This part carries the head of a double tom holder and slides in the bass drum's base to set the height.

- Base: 25.4 mm bore. At least 50 mm must stay inside over 180 mm of height travel.
- Head: zinc boss with a 24.70 mm bore, 30 mm deep, ending on a ledge that is open inside 23.1 mm. The post is pressed in for good. A 4 mm cross pin passes through both, 15 mm from the ledge.
- Between them a stop collar, 14 mm long and bored 25.2 mm, slides and clamps.

The weight of two drums puts 26 N m of bending on it at the boss's mouth, and knocks may double that. Packing allows at most 350 mm from the ledge. The whole holder may weigh only 2 kg, so keep this part under 0.3 kg. It is handled with sweaty hands and must look bright. We need 20,000 a year.

The travel sets the length: 30 mm in the boss, 14 mm of collar, 180 mm of travel and 50 mm in the base make 274 mm. I take 300 mm.

A 25 mm outside diameter slides in both the base and the collar. Solid bar would weigh 1.16 kg, so I use S235 steel tube with a 1.2 mm wall, at 0.21 kg.

The top 30 mm is turned to 24.74 mm, which is 0.04 mm tight in the boss. That leaves a 1.07 mm wall, and 26 N m gives 26,000 / 451 = 58 MPa there, or about 115 MPa under knocks, half of the steel's yield before the press fit's own stress. The seat is masked from the chrome, because plating would upset the fit.

Both outside ends have 0.3 mm chamfers, to start the press and to enter the base without a sharp edge. The foot is chamfered inside as well. The 4 mm hole goes through both walls 15 mm below the top. It is drilled after pressing, together with the boss, so the holes line up.

The part in CadQuery (millimetres):

```python
"""Post: origin at the centre of its foot, z up to the end that meets the head's ledge.

PIN_Z and BOSS_END are heights from a level 1 mm below the ledge.
"""

import cadquery as cq

POST_D, POST_L, POST_WALL, POST_CHAMFER = 25, 300, 1.2, 0.3
POST_SEAT_D, POST_DEPTH = 24.74, 30  # turned and left unplated: 0.04 tight in the bare bore of the boss
PIN_D = 4
PIN_Z = -14
BOSS_D = 32
BOSS_END = -29
PIN_UP = POST_L - POST_DEPTH - BOSS_END + PIN_Z

seat = (
    cq.Workplane("XY", origin=(0, 0, POST_L))
    .circle(POST_D)
    .circle(POST_SEAT_D / 2)
    .extrude(-POST_DEPTH)
)
pin = (
    cq.Workplane("XZ", origin=(0, 0, PIN_UP))
    .circle(PIN_D / 2)
    .extrude(BOSS_D / 2, both=True)
)

result = (
    cq.Workplane("XY")
    .circle(POST_D / 2)
    .circle(POST_D / 2 - POST_WALL)
    .extrude(POST_L)
    .cut(seat)
    .faces("<Z")
    .edges()
    .chamfer(POST_CHAMFER)
    .faces(">Z")
    .edges(cq.selectors.RadiusNthSelector(-1))
    .chamfer(POST_CHAMFER)
    .cut(pin)
)
```
